A small camera has to watch the gripper of a robot arm from beside the box that carries it. Design its holder.

Take the gripper's turning axis as datum. The box's flat side wall stands 70 mm beside it and has two M4 threads, 24 mm apart along the axis, 28 mm above it. From 50 mm ahead of the threads' midpoint, the gripper's base sweeps a circle of 142 mm radius round the axis. The camera must look forward past that circle, and nothing on it may reach the base.

The camera weighs 55 g and measures 46 × 26 × 26 mm. Two M3 threads, 25 mm apart lengthwise, are in the middle of its base; the lens and its light ring are 24 mm across, 13 mm above the base, and stick out 8 mm in front. The picture mustn't shake while driving. Outdoor use, 20 a year.

The lens has to clear a 142 mm circle, and the wall is only 70 mm from the axis, so the camera stands out on an arm. An L from one strip of 5052, cut and bent once, is all it takes.

The foot is 32 mm long and lies on the wall over the two M4 threads. The other leg stands out 103 mm, with its outer face 50 mm above the axis, and the camera sits on it 160 mm beside the axis. The lens centre is then √(160² + 63²) = 172 mm from the axis, and the light ring clears the swept circle by 18 mm. Lengthwise the camera ends 19 mm behind the gripper's base.

Thickness is about shaking. At 3 mm thick and 40 wide, the leg with its camera vibrates at roughly 100 Hz, if the foot is taken as rigid. That is well above the slow rocking of a vehicle. The bend has a 3 mm inside radius, and anodising protects the surface.

CAD program (build123d, mm):

```python
"""Camera bracket. x runs forward along the gripper's turning axis, y up, and z out through the box's side wall; the midpoint of the wall's two threads is at x = 188."""

from build123d import *

CLEAR = {3: 3.4, 4: 4.5, 5: 5.5, 6: 6.6, 8: 9, 10: 11}


def grid(xs, ys):
    return [(x, y) for x in xs for y in ys]


WRIST_W = 140
BRACKET_X, BRACKET_W, BRACKET_T, BRACKET_FOOT, BRACKET_TOP = 188, 40, 3, 18, 50  # holds the camera outside the circle that the gripper's base sweeps
BRACKET_SCREWS = grid((BRACKET_X - 12, BRACKET_X + 12), (28,))
WRIST_CAMERA_Z = 160
WRIST_CAMERA_SCREWS = grid((-12.5, 12.5), (0,))


def outline(*corners):
    """A polygon through (x, y) or (x, y, radius)."""
    with BuildSketch() as shape:
        with BuildLine():
            Polyline(*[corner[:2] for corner in corners], close=True)
        make_face()
        for x, y, radius in (corner for corner in corners if len(corner) == 3):
            fillet(shape.vertices().sort_by_distance((x, y, 0))[0], radius)
    return shape.sketch


def folded(path, thickness, radius):
    """The section of a bent sheet. The path runs along its outside, and turns left at each bend."""
    points = [Vector(point) for point in path]
    lefts = [(b - a).normalized().rotate(Axis.Z, 90) for a, b in zip(points, points[1:])]
    inner = [point + (a + b) * (thickness / (1 + a.dot(b))) for point, a, b in zip(points, lefts[:1] + lefts, lefts + lefts[-1:])]
    faces = [[(p.X, p.Y, r) if 0 < k < len(path) - 1 else (p.X, p.Y) for k, p in enumerate(side)] for side, r in ((points, radius + thickness), (inner, radius))]
    return outline(*faces[0], *faces[1][::-1])


def facing(point, way):
    """A place at the point with its z axis along the way."""
    return Plane(origin=point, z_dir=way).location


def wall_holes(diameter, places, depth):
    """Holes that reach no further than the depth to either side of each place."""
    with Locations(*places):
        Cylinder(diameter / 2, 2 * depth, mode=Mode.SUBTRACT)


wall = WRIST_W / 2
with BuildPart() as bracket:
    extrude(Plane.YZ.offset(BRACKET_X) * folded([(BRACKET_FOOT, wall), (BRACKET_TOP, wall), (BRACKET_TOP, WRIST_CAMERA_Z + 13)], BRACKET_T, BRACKET_T), BRACKET_W / 2, both=True)
    wall_holes(CLEAR[4], [(x, y, wall) for x, y in BRACKET_SCREWS], 2 * BRACKET_T)
    wall_holes(CLEAR[3], [facing((BRACKET_X + x, BRACKET_TOP, WRIST_CAMERA_Z), (0, 1, 0)) for x, _ in WRIST_CAMERA_SCREWS], 2 * BRACKET_T)

result = bracket.part
```
